Case for a cam indexer, indoors, dusty and wet from above; 600 a year. Datum: bed-face centre, x lengthwise, z up. Room: 270x161x170 mm.

- Bed: four M10, 210x130.
- Input (x=-40, z=84.5): a 75 sleeve each side, 98 flange seated at y=±66, six M6 on 87 through ±15° slots, clamped at any angle. 5.9 kN sideways.
- Output (x=40): shim and cover at z=170, spigot 100, ten M5 on 112, 5.3 kN sideways; below, a carrier, spigot 80, 106 flange seated at z=10, six M5 on 92, 6 kN down. Both patterns start on y. Rollers sweep 99. The carrier's lock screw, z=5, faces +x.
- End -x, centred at z=85: the 104x60 cam enters; then a 116x144x6 plate, eight M5 on 100x128, 110x138 gasket squeezed from 1 to 0.8.
- Oil to z=95: M8x1 fill and breather, M12x1.5 drain, M20x1.5 glass. M6 nipple feeds the cover at z=148.5; water leaves it at z=163.

Two crossed shafts need accurate seats and a closed oil bath between them. Sand-cast iron, then milled and bored, gives both in one piece: a core forms the chamber, and 600 a year pays for the pattern. The case is 240 x 160 x 170 mm.

The chamber is 94 mm wide at the cam, which leaves 19 mm of wall behind each sleeve flange, enough for M6 threads 11.5 mm deep in blind holes. Round the output it widens to 116 mm, because the rollers sweep 99. Twelve threads per side, 30° apart, match the slots' swing, so six screws hold a sleeve at any angle.

The cam cannot pass a 75 mm bore, so the end wall has an 86 x 112 mm opening. A ledge 0.8 mm above the gasket's floor stops the plate and sets the squeeze.

Above z=159 the upper bore opens from 100 to 102 mm, a gutter that a 5 mm hole drains through the end wall.

The part in build123d (millimetres):

```python
"""Housing."""

import math
from collections import namedtuple
from build123d import *

CENTRES = 80
LENGTH, HEIGHT = 240, 170
WIDTH = 160
END, SIDE, AXIS_Z = LENGTH / 2, WIDTH / 2, HEIGHT / 2
INPUT_X, OUTPUT_X = -CENTRES / 2, CENTRES / 2
EDGE = 1
BREAK = 0.5
PANEL_H, PANEL_R = 120, 10
CAM_PANEL_X, CAM_PANEL_ARC = -90, 56
TURRET_PANEL_X, TURRET_PANEL_ARC = 11, 65
CORNER_X, CORNER_BEVEL = 85, 7
CAM_PANEL_DEPTH, TURRET_PANEL_DEPTH, CORNER_DEPTH = 6, 10, 30
DRAFT = 1.5  # on the panels' walls
NOTCH_X, NOTCH_W, NOTCH_H, NOTCH_R, NOTCH_DEPTH = -58, 40, 17, 5, 3
SIDE_HOLES = (180, 146)
FOOT_HOLES = (210, 130)  # in top and bottom
PLUG_PITCH = 16
WALL, FLOOR, ROOF = 20, 24, 27
ROOM_PLAN = [(-98, 47), (15, 47), (26, 58), (66, 58), (END - WALL, 24)]  # x and half width of the oil chamber
ROOM_R = 5
SEAT_D, SEAT_Y = 99, 66  # recesses for the sleeves' flanges
BORE_D, LOWER_BORE_D, INPUT_BORE_D = 100, 80, 75
GUTTER_D, GUTTER_Z, WEEP_D, WEEP_Y = 102, 159, 5, 31  # what runs in round the flange leaves at the turret end
GREASE_Z, NIPPLE_FACE, NIPPLE_SINK = 148.5, 25, 11
OPENING, OPENING_R = (86, 112), 12
LID = (116, 144)
LID_R = 12
LID_SINK = 7
LID_PITCH = (50, 64)
GASKET = (110, 138)
GASKET_R = 7
GASKET_SET = 0.8
DRAIN_Z = 31
SIGHT_Z = 95
Tap = namedtuple("Tap", "d pitch depth drilled")
MOUNT_TAP = Tap(10, 1.5, 16, 20)
COVER_TAP = Tap(5, 0.8, 11, 12.5)
SLEEVE_TAP = Tap(6, 1, 11.5, 14)
CARRIER_TAP = Tap(5, 0.8, 9, 10.5)
NIPPLE_TAP = Tap(6, 1, 8, 21)
Screw = namedtuple("Screw", "d length head key hole cbore sink")
COVER_SCREW = Screw(5, 12, 8.5, 4, 5.5, 10, 5.2)
SCREW_HOLE = COVER_SCREW.hole
Port = namedtuple("Port", "d pitch face sink ring ring_t")
FILL, DRAIN, SIGHT = Port(8, 1, 13, 2, 12, 1), Port(12, 1.5, 19, 5, 16, 1.5), Port(20, 1.5, 38, 9, 24, 1.5)
ECCENTRIC, SLOT_SWING = 0.5, 15  # turning both sleeves moves the cam toward the turret or away from it
SLEEVE_CIRCLE = 87
COVER_CIRCLE = 112
SEAL_Z = 161
CARRIER_D = 106
CARRIER_CIRCLE = 92
CARRIER_SINK = 10
LOCK_Z = 5
COVER_SCREWS, CARRIER_SCREWS = list(PolarLocations(COVER_CIRCLE / 2, 10, 90)), list(PolarLocations(CARRIER_CIRCLE / 2, 6, 90))
SLEEVE_HOLES = list(PolarLocations(SLEEVE_CIRCLE / 2, 180 // SLOT_SWING))  # one slot's length apart, so a sleeve clamps at any angle
LID_SCREWS = [(i * LID_PITCH[0], j * LID_PITCH[1]) for i in (-1, 0, 1) for j in (-1, 0, 1) if i or j]
MIDDLE = Plane((0, 0, AXIS_Z), x_dir=(1, 0, 0), z_dir=(0, 1, 0))
CAM_END = Plane((-END, 0, AXIS_Z), x_dir=(0, -1, 0), z_dir=(-1, 0, 0))
TURRET_END = Plane((END, 0, 0), x_dir=(0, 1, 0), z_dir=(1, 0, 0))
UP, DOWN = (Align.CENTER, Align.CENTER, Align.MIN), (Align.CENTER, Align.CENTER, Align.MAX)
FLIP = Rot(0, 180, 0)
PORTS = [*[(FILL, Pos(NOTCH_X + s * PLUG_PITCH / 2, 0, HEIGHT - NOTCH_DEPTH)) for s in (-1, 1)],
         (DRAIN, Pos(END, 0, DRAIN_Z) * Rot(0, 90, 0)), (SIGHT, Pos(END, 0, SIGHT_Z) * Rot(0, 90, 0))]
NIPPLE = TURRET_END.location * Pos(0, GREASE_Z, -NIPPLE_SINK)
END_HOLES = {"weep hole": (WEEP_Y, SEAL_Z, WEEP_D, 43), "way to the cap's set screw": (0, LOCK_Z, SCREW_HOLE, 28)}  # y, z, drill, depth


def tapped(tap):
    """What drill and tap take out below z = 0."""
    core = (tap.d - tap.pitch) / 2
    with BuildPart() as hole:
        Cylinder(tap.d / 2, tap.depth, align=DOWN)
        Cylinder(core, tap.drilled, align=DOWN)
        with Locations((0, 0, -tap.drilled)):
            Cone(0, core, core * math.tan(math.radians(20)), align=DOWN)
    return hole.part


def panel(edge, arc):
    """A side panel's outline: it runs out past the housing's end and gives way round the input."""
    with BuildSketch() as sketch:
        with Locations((edge + math.copysign(END / 2, edge - INPUT_X), 0)):
            Rectangle(END, PANEL_H)
        with Locations((INPUT_X, 0)):
            Circle(arc, mode=Mode.SUBTRACT)
        fillet([v for v in sketch.vertices() if math.isclose(v.X, edge)], PANEL_R)
    return sketch.sketch


def side_recesses():
    """What is cast into the front: two panels, the corner behind the turret and two notches."""
    foot = CORNER_X + (CORNER_DEPTH - TURRET_PANEL_DEPTH - CORNER_BEVEL) * math.tan(math.radians(DRAFT))
    with BuildPart() as recesses:
        extrude(panel(TURRET_PANEL_X, TURRET_PANEL_ARC), CORNER_DEPTH, taper=DRAFT)
        with BuildSketch(Plane.XZ) as barrel:
            Polygon((0, TURRET_PANEL_DEPTH), (CORNER_X, TURRET_PANEL_DEPTH), (foot, CORNER_DEPTH - CORNER_BEVEL),
                    (foot + CORNER_BEVEL, CORNER_DEPTH), (LENGTH, CORNER_DEPTH), (LENGTH, SIDE), (0, SIDE), align=None)
            fillet(barrel.vertices().filter_by_position(Axis.X, foot - 0.1, END), PANEL_R)
        extrude(amount=AXIS_Z, both=True, mode=Mode.SUBTRACT)
        extrude(panel(CAM_PANEL_X, CAM_PANEL_ARC), CAM_PANEL_DEPTH, taper=DRAFT)
        with BuildSketch():
            with Locations((NOTCH_X, -AXIS_Z), (NOTCH_X, AXIS_Z)):
                RectangleRounded(NOTCH_W, 2 * NOTCH_H, NOTCH_R)
        extrude(amount=NOTCH_DEPTH, taper=45)
    return MIDDLE.offset(-SIDE) * recesses.part


def oil_room():
    """The cored chamber, narrow at the cam and wide round the turret."""
    left, right = ROOM_PLAN[0][0], ROOM_PLAN[-1][0]
    with BuildPart() as room:
        with BuildSketch(Plane.XY.offset(FLOOR)):
            Polygon((right, 0), *ROOM_PLAN[::-1], (left, 0), align=None)
        extrude(amount=HEIGHT - ROOF - FLOOR)
        draft([f for f in room.faces() if abs(f.normal_at().Y) < 0.1], Plane.ZX, DRAFT)
        fillet(room.edges().filter_by_position(Axis.Y, 1, SIDE), ROOM_R)
        mirror(about=Plane.XZ)
    return room.part


with BuildPart() as rim:  # the turret panel's chamfer
    extrude(offset(panel(TURRET_PANEL_X, TURRET_PANEL_ARC), EDGE, mode=Mode.PRIVATE), 2 * EDGE, taper=45)
with BuildPart() as housing:
    Box(LENGTH, SIDE, HEIGHT, align=(Align.CENTER, Align.MAX, Align.MIN))
    chamfer(housing.edges().filter_by(Axis.Y), EDGE)
    chamfer(housing.edges().group_by(Axis.Y)[0], EDGE)
    add(side_recesses(), mode=Mode.SUBTRACT)
    add(MIDDLE.offset(-SIDE) * rim.part, mode=Mode.SUBTRACT)
    chamfer(housing.edges().sort_by_distance((END, CORNER_DEPTH - SIDE, AXIS_Z))[0], EDGE)
    with Locations(MIDDLE.offset(-SIDE).location * FLIP), GridLocations(*SIDE_HOLES, 2, 2):
        add(tapped(MOUNT_TAP), mode=Mode.SUBTRACT)
    with Locations(MIDDLE.offset(-SEAT_Y)), Locations((INPUT_X, ECCENTRIC)):
        Cylinder(SEAT_D / 2, SIDE - SEAT_Y, align=DOWN, mode=Mode.SUBTRACT)
        with Locations(FLIP):
            CounterSinkHole(INPUT_BORE_D / 2, INPUT_BORE_D / 2 + EDGE, SEAT_Y, 90)
            with Locations(*SLEEVE_HOLES):
                add(tapped(SLEEVE_TAP), mode=Mode.SUBTRACT)
    mirror(about=Plane.XZ)
    with BuildSketch(Plane.XZ):  # the notches run across top and bottom
        with Locations(Pos(NOTCH_X, 0), Pos(NOTCH_X, HEIGHT) * Rot(0, 0, 180)):
            Trapezoid(NOTCH_W, NOTCH_DEPTH, 45, align=(Align.CENTER, Align.MIN))
    extrude(amount=SIDE, both=True, mode=Mode.SUBTRACT)
    add(oil_room(), mode=Mode.SUBTRACT)
    top, bottom = Pos(OUTPUT_X, 0, HEIGHT), Pos(OUTPUT_X, 0, CARRIER_SINK) * FLIP
    with Locations((OUTPUT_X, 0, GUTTER_Z)):
        CounterSinkHole(BORE_D / 2, GUTTER_D / 2, ROOF, 90)
    with Locations(bottom):
        Cylinder(CARRIER_D / 2 + BREAK, CARRIER_SINK, align=UP, mode=Mode.SUBTRACT)
        CounterSinkHole(LOWER_BORE_D / 2, LOWER_BORE_D / 2 + EDGE, WALL, 90)
    for place, screws, tap in ((top, COVER_SCREWS, COVER_TAP), (bottom, CARRIER_SCREWS, CARRIER_TAP)):
        with Locations(place), Locations(*screws):
            add(tapped(tap), mode=Mode.SUBTRACT)
    with Locations(Pos(0, 0, HEIGHT), FLIP), GridLocations(*FOOT_HOLES, 2, 2):
        add(tapped(MOUNT_TAP), mode=Mode.SUBTRACT)
    with BuildSketch(CAM_END):
        RectangleRounded(*OPENING, OPENING_R)
    extrude(amount=-WALL - 10, mode=Mode.SUBTRACT)
    with BuildSketch(CAM_END):
        RectangleRounded(LID[0] + 1, LID[1] + 1, LID_R)
    extrude(amount=GASKET_SET - LID_SINK, mode=Mode.SUBTRACT)
    with BuildSketch(CAM_END):
        RectangleRounded(GASKET[0] + 1, GASKET[1] + 1, GASKET_R)
    extrude(amount=-LID_SINK, mode=Mode.SUBTRACT)
    with Locations(CAM_END.offset(-LID_SINK)), Locations(*LID_SCREWS):
        add(tapped(COVER_TAP), mode=Mode.SUBTRACT)
    with Locations(NIPPLE):
        Cylinder(NIPPLE_FACE / 2, NIPPLE_SINK, align=UP, mode=Mode.SUBTRACT)
        add(tapped(NIPPLE_TAP), mode=Mode.SUBTRACT)
    for y, z, d, depth in END_HOLES.values():
        with Locations(TURRET_END), Locations((y, z)):
            Hole(d / 2, depth)
    for port, place in PORTS:
        with Locations(place):
            CounterBoreHole(port.d / 2, port.face / 2, port.sink, ROOF)

result = housing.part
```
